Four identical posts join the two plates of a robot's nailing head. The upper plate hangs from the robot, the lower one carries the tools. Please design the post.

The plates' facing sides are 235 apart and must end up parallel. Both plates are 15 thick, with M10 clearance holes at the corners of a rectangle of 156 × 144. The screws are M10 × 35, put in from the outer sides.

About 30 kg hangs below, with its centre some 200 under the posts' lower ends. When the robot brakes hard, this pushes sideways with 900 N. The head's weight comes off the payload. Dry hall with wood dust. We need 1,200 posts a year.

A plain round bar with a thread in each end is all this needs. It is turned from 6061-T6 in two chuckings, which faces both ends square; the plates are parallel if the four lengths agree.

Each post takes a quarter of the 900 N. Held at both ends, it bends with 225 N × 235 / 2 = 26 N·m. In a solid 30 mm bar that is 10 MPa.

The joint matters more than the bar. The end face must not rock open under the plate. With a 30 mm face, 26 N·m needs about 7 kN of clamping, and the tipping of the head pulls on a post with another 1 kN. An M10 screw clamps with well over twice that.

The screws reach 20 into the post, twice their diameter, which suits aluminium. The threads are 24 deep, so they never bottom. The surface stays bare.

The part in build123d (millimetres):

```python
"""Head post."""

import math
from functools import cache
from typing import NamedTuple
from build123d import *

X, Y, Z = Vector(1, 0, 0), Vector(0, 1, 0), Vector(0, 0, 1)
ORIGIN = Vector(0, 0, 0)
CUT = Mode.SUBTRACT
PITCH = {3: 0.5, 4: 0.7, 5: 0.8, 6: 1, 8: 1.25, 10: 1.5, 12: 1.75, 14: 1.5, 16: 2, 20: 2.5, 22: 1.5, 24: 3, 64: 2}
DRILL_POINT = 140
STOCK = 4
LEAD_IN = 0.5
RAMP, PILOT_RAMP = 20, (2, 30)  # lead-ins for seals and splines: the angle of turned ones; depth and angle where an O-ring enters a seat
SCREW_HOLE = 14  # bores under this only clear a screw, and have no lead-in


class Holes(NamedTuple):
    """Like holes that start at points of a face which looks toward out."""
    points: list
    out: Vector
    d: float
    depth: float
    thread: bool = False
    through: bool = True
    sink: tuple = (0, 0)  # counterbore: diameter, depth
    reamed: bool = False


class Seat(NamedTuple):
    """A stepped bore, widest first, as (diameter, depth). A depth of 0 is a faced ring."""
    at: tuple
    out: Vector
    steps: list
    sealed: float = 0  # the diameter that an O-ring enters


class Flat(NamedTuple):
    """A faced pad or a pocket's floor between two opposite corners."""
    a: tuple
    b: tuple
    out: Vector
    height: float = 2 * STOCK


class Slot(NamedTuple):
    """A round-ended slot between the centres a and b."""
    a: tuple
    b: tuple
    out: Vector
    width: float
    depth: float


class Turned(NamedTuple):
    """A round piece along z from start: outside and bore as (diameter, z where it ends)."""
    start: float
    outside: list
    bore: list = []
    ramps: list = []  # edges with a long lead-in, as (diameter, z, length)


def facing(at, out):
    """The plane through a point that looks toward out."""
    return Plane(at, x_dir=X if abs(out.X) < 0.01 else Y if abs(out.Y) < 0.01 else Z, z_dir=out)


def on(at, out, turn=0):
    return facing(at, out).location * Rot(0, 0, turn)


def polar(radius, angle):
    return Vector(radius, 0, 0).rotate(Axis.Z, angle)


def spaced(count, first=0):
    return [first + 360 * k / count for k in range(count)]


def both(size, middle=0):
    return [middle - size, middle + size]


def rectangle(x0, x1, y0, y1, r=0):
    return [(x0, y0, r), (x1, y0, r), (x1, y1, r), (x0, y1, r)]


def tapped(points, out, size, depth, through=False):
    return Holes(points, out, size, depth, True, through)


TOP_PLATE_Z = -100
HEAD_PLATE_Z = -350
PLATE = 15
POST = Turned(0, [(30, TOP_PLATE_Z - HEAD_PLATE_Z - PLATE)])
POST_CUTS = [tapped([ORIGIN], -Z, 10, 24), tapped([Z * POST.outside[0][1]], Z, 10, 24)]


def rounded(corners):
    """A closed outline as (start, middle, end) of each corner's arc; a sharp corner has no middle."""
    flat, arcs = [Vector(c[0], c[1]) for c in corners], []
    for k, corner in enumerate(corners):
        here, r = flat[k], corner[2] if len(corner) > 2 else 0
        if not r:
            arcs.append((here, None, here))
            continue
        back, ahead = (flat[k - 1] - here).normalized(), (flat[(k + 1) % len(flat)] - here).normalized()
        half = math.acos(back.dot(ahead)) / 2
        leg = r / math.tan(half)
        arcs.append((here + back * leg, here + (back + ahead).normalized() * (r / math.sin(half) - r), here + ahead * leg))
    return arcs


def outline(corners):
    arcs, edges = rounded(corners), []
    for (start, middle, end), (following, _, _) in zip(arcs, arcs[1:] + arcs[:1]):
        if middle is not None:
            edges.append(Edge.make_three_point_arc(start, middle, end))
        if (following - end).length > 1e-6:
            edges.append(Edge.make_line(end, following))
    return Face(Wire(edges))


def revolved(profile):
    return Solid.revolve(Plane.XZ * outline(profile), 360, Axis.Z)


def spun(profile, at=ORIGIN, out=Z, mode=Mode.ADD, seam=0):
    """A profile of (radius, height, corner radius) turned about out."""
    add(on(at, out, seam) * revolved(profile), mode=mode)


def hole_profile(h):
    sink_d, sunk = h.sink
    profile = [(0, 1), (sink_d / 2, 1), (sink_d / 2, -sunk), (h.d / 2, -sunk)] if sunk else [(0, 0), (h.d / 2, 0)]
    if h.through:
        return profile + [(h.d / 2, -h.depth), (0, -h.depth)]
    core, end = (h.d - PITCH[h.d], h.depth + 2 * PITCH[h.d]) if h.thread else (h.d, h.depth)
    tip = end + core / 2 / math.tan(math.radians(DRILL_POINT / 2))
    return profile + [(h.d / 2, -h.depth), (core / 2, -h.depth), (core / 2, -end), (0, -tip)]


def seat_profile(seat, above=40):
    profile, top = [(0, above)], above
    for d, depth in seat.steps:
        deep, angle = PILOT_RAMP if d == seat.sealed else (LEAD_IN, 45)
        profile += [(d / 2, top)] if top == above else [(d / 2 + deep * math.tan(math.radians(angle)), top), (d / 2, top - deep)]
        profile.append((d / 2, top := -depth))
    return profile + [(0, top)]


def cutters(cut):
    """The solids that a faced pad, a seat, a slot or a set of holes takes away."""
    if isinstance(cut, Holes):
        drill = revolved(hole_profile(cut))
        return [on(p, cut.out) * drill for p in cut.points]
    if isinstance(cut, Seat):
        return [on(cut.at, cut.out, 7) * revolved(seat_profile(cut))]
    if isinstance(cut, Flat):
        plane = facing(cut.a, cut.out)
        far = plane.to_local_coords(Vector(cut.b))
        return [Solid.extrude(plane * outline(rectangle(0, far.X, 0, far.Y, 10)), cut.out * cut.height)]
    run, r = Vector(cut.b) - Vector(cut.a), cut.width / 2
    return [Solid.extrude(Plane(cut.a, x_dir=run, z_dir=cut.out) * outline(rectangle(-r, run.length + r, -r, r, r)), cut.out * -cut.depth)]


def machine(*cuts):
    for kind in (Flat, Seat, Slot, Holes):
        if solids := [solid for cut in cuts if isinstance(cut, kind) for solid in cutters(cut)]:
            add(solids, mode=CUT)


def stepped(start, steps, side, ramps=()):
    """The (radius, z) line of an outside (side 1) or a bore (-1), with a lead-in on every edge that stands proud."""
    line = []
    for k, (d, end) in enumerate(steps):
        for z, other, inward in ((start, k - 1, 1), (end, k + 1, -1)):
            rise = side * (d - steps[other][0]) / 2 if 0 <= other < len(steps) else LEAD_IN
            edge = min(LEAD_IN, rise) if side > 0 or d > SCREW_HOLE else 0
            edge, run = next(((length * math.tan(math.radians(RAMP)), length) for size, at, length in ramps if at == z and abs(size - d) < 0.5), (edge, edge))
            line += [(d / 2 - side * edge, z), (d / 2, z + inward * run)][::inward] if edge > 0 else [(d / 2, z)]
        start = end
    return line


def turn(piece):
    bore = piece.bore or [(0, piece.outside[-1][1])]
    spun(stepped(piece.start, piece.outside, 1, piece.ramps) + stepped(piece.start, bore, -1, piece.ramps)[::-1])


def flank(module, count):
    """(radius, half the tooth's angle) from the root to past the tip of a 20 degree involute, with 0.05 modules of backlash."""
    pitch, involute = module * count / 2, lambda a: math.tan(a) - a
    base, root = pitch * math.cos(math.radians(20)), pitch - 1.25 * module
    half = lambda r: math.degrees((math.pi / 2 - 0.05) / count + involute(math.radians(20)) - involute(math.acos(min(base / r, 1))))
    return [(root, half(root) + 6 / count), *((r, half(r)) for r in (max(base, pitch - module), pitch, pitch + 1.02 * module))]


def tooth_wire(left, right, *between):
    """A tooth or a gap from the four points of each flank."""
    tips = [left[3], *between, right[3]]
    return Wire([*(Edge.make_line(side[0], side[1]) for side in (left, right)), *(Edge.make_three_point_arc(*side[1:]) for side in (left, right)),
                 Edge.make_line(left[0], right[0]), *(Edge.make_line(a, b) for a, b in zip(tips, tips[1:]))])


def cut_teeth(blank, teeth):
    """Spur teeth; one of them points along x."""
    points, angles = flank(teeth.module, teeth.count), spaced(teeth.count)
    (root, half), beyond = points[0], points[3][0] + teeth.module
    profile = Face(tooth_wire([polar(r, -a) for r, a in points], [polar(r, a) for r, a in points], X * beyond))
    rim = Face(Wire.make_circle(beyond), [Wire.make_polygon([polar(root, a) for angle in angles for a in both(half, angle)])])
    profile, rim = (Solid.extrude(Pos(0, 0, teeth.start) * face, Z * (teeth.end - teeth.start)) for face in (profile, rim))
    tooth = blank & profile
    add(rim, mode=CUT)
    add([Rot(0, 0, angle) * tooth.solid() for angle in angles])


def turned_piece(piece, *cuts, teeth=()):
    with BuildPart() as part:
        turn(piece)
        machine(*cuts)
        blank = part.part
        for row in teeth:
            cut_teeth(blank, row)
    return part.part


@cache
def make_head_post():
    return turned_piece(POST, *POST_CUTS)


result = make_head_post()
```
